Please draw the hand grip for the end of a shear's pull handle. The operator takes hold of it with one hand and leans on it to finish each cut, about ten strokes a minute.

The handle is a 24 mm round steel bar. Its end face is square and has a central M12 thread, 22 mm deep. Take that face as the datum.

A heavy man puts 800 N on the grip, square to its axis and 75 mm from the face. The grip must not work loose or leave a step that pinches the hand where it meets the bar. Hands will be sweaty or gloved, and the workshop is unheated. Nothing else stands near the grip. We build 300 machines a year, with one grip on each.

At 800 N the joint matters more than the grip's body. An M12 stud alone would see 800 x 75 / 81.5 mm³ = 736 MPa at its 9.4 mm relief, too much for C45. The grip therefore has a flat 24 mm shoulder that is screwed hard against the bar and carries the bending. To stay closed all round, the joint needs about 60,000 Nmm / 3.75 mm = 16 kN of preload, or 230 MPa in the relief. This has to be tested, and the thread needs locking compound. The preload takes about 0.2 x 12 mm x 16 kN = 38 Nm of torque, and a hand on a smooth, round body gives only a few Nm. So the grip has two milled flats for a 13 mm spanner, from 115 to 125 mm from the face. They run out in a 6 mm radius at both ends, and their edges are rounded when the grip is polished for plating, so that they don't bite the hand.

The shoulder matches the bar's diameter, so there is no step. Behind it the grip narrows to a 16.7 mm neck, where the stress is 800 x 55 / 457 mm³ = 96 MPa. It then swells to 22 mm at the middle of the hand and tapers to a rounded tip at 146 mm.

Apart from the flats, the shape is round throughout, so it is turned from bar in one piece with its 18 mm stud. Chrome plating resists sweat.

The part in build123d (millimetres):

```python
"""Grip. Along x, with an M12 stud."""

from build123d import *

GRIP_L, GRIP_STUD = 146, 18
GRIP = [(0, 12), (4, 12), (16, 8.6), (26, 8.8), (75, 11), (141.5, 5)]
GRIP_STUD_PROFILE = [(4.5, -GRIP_STUD), (6, 1.5 - GRIP_STUD), (6, -4), (4.7, -4), (4.7, 0)]
FLATS_X, FLATS_AF, CUTTER_D = (115, 125), 13, 12  # for a spanner; polishing rounds the flats' edges


def grip_outline():
    """From the shoulder to the tip, as (x, radius)."""
    with BuildLine() as line:
        Line(*GRIP[:2])
        ThreePointArc(*GRIP[1:4])
        swell = ThreePointArc(*GRIP[3:])
        TangentArc(GRIP[-1], (GRIP_L, 0), tangent=swell % 1)
    return line.line


outline = grip_outline()
stud = GRIP_STUD_PROFILE

with BuildPart() as part:
    with BuildSketch():
        with BuildLine():
            add(outline)
            ends = outline.vertices().sort_by(Axis.X)
            Polyline(tuple(ends[-1]), (stud[0][1], 0), *[(x, r) for r, x in stud], tuple(ends[0]))
        make_face()
    revolve(axis=Axis.X)
    # the cutter lies across the grip, so that the flats run out in its radius
    with BuildSketch(Plane.XZ.offset(-CUTTER_D)):
        with Locations(*[(sum(FLATS_X) / 2, way * (FLATS_AF + CUTTER_D) / 2) for way in (-1, 1)]):
            SlotCenterToCenter(FLATS_X[1] - FLATS_X[0], CUTTER_D)
    extrude(amount=2 * CUTTER_D, mode=Mode.SUBTRACT)

result = part.part
```
